At the tail of a tracked machine's hull, a towing eye is welded under the middle of the sloping 6 mm floor. This part lies across the hull on top of the floor, right above the eye, and leads its pull into the two 8 mm side walls, whose inner faces are 564 mm apart. The eye takes a 4.75 t shackle, so the pull reaches 46.6 kN, in any direction that a winch or lashing may give. The eye's foot is 130 mm long down the slope. Mud and water collect there. One is needed per machine, 120 a year.

A pull in the middle of a 564 mm span is a bending job, and its direction varies, so a square tube suits it better than a flat or an angle. I take 60 × 60 × 5 mm box tube in S355 and saw it square to 564 mm, to fit between the walls. Its welds seal it, and without a hole the air heated inside would blow out through the last of them. So it has a 6 mm vent in its top face, 140 mm from one end, where the bending is least; the vent is welded shut once the tube has cooled.

With both ends welded, the moment is 46.6 kN × 0.564 m / 8 = 3.3 kN m. The rounded section has a modulus of 16.8 cm³, which gives 195 MPa against a yield of 355. A pull across the corners finds only 13.2 cm³, and gives 249 MPa. As a beam on free ends it would see twice that and yield, so the end welds must run round all three sides that a torch can reach, and the floor beneath has to share the load. For that the tube is also welded to the floor along both its lower edges; without these welds a pull away from the hull would only draw the floor off the tube. The 60 mm face sits well within the eye's 130 mm foot.

The part in FreeCAD (millimetres):

```python
"""Tail tube."""

import FreeCAD as App
import Part
from FreeCAD import Vector

tub_y = 290
tub_t = 8
stub_section = (60, 60, 5)
vent_d = 6
vent_from_end = 140  # a quarter of the span, where the bending is least


def rounded_bar(width, height, length, radius):
    """A bar along Y, about its middle, with its long edges rounded."""
    bar = Part.makeBox(width, length, height, Vector(-width / 2, -length / 2, -height / 2))
    long_edges = [e for e in bar.Edges if e.BoundBox.YLength > length / 2]
    return bar.makeFillet(radius, long_edges)


tub_inside = tub_y - tub_t


def box_tube(section, length):
    """A sawn length of box tube along Y, about its middle."""
    width, height, wall = section
    outside = rounded_bar(width, height, length, 2 * wall)
    inside = rounded_bar(width - 2 * wall, height - 2 * wall, length, wall)
    return outside.cut(inside)


def make_tail_tube():
    """Lies across the hull's floor above the towing eye, and leads its pull into the side walls."""
    tube = box_tube(stub_section, 2 * tub_inside)
    # vent in the top face, welded shut once the tube has cooled
    vent = Part.makeCylinder(vent_d / 2, stub_section[1], Vector(0, tub_inside - vent_from_end, 0))
    return tube.cut(vent)


result = make_tail_tube()
Part.show(result)
```
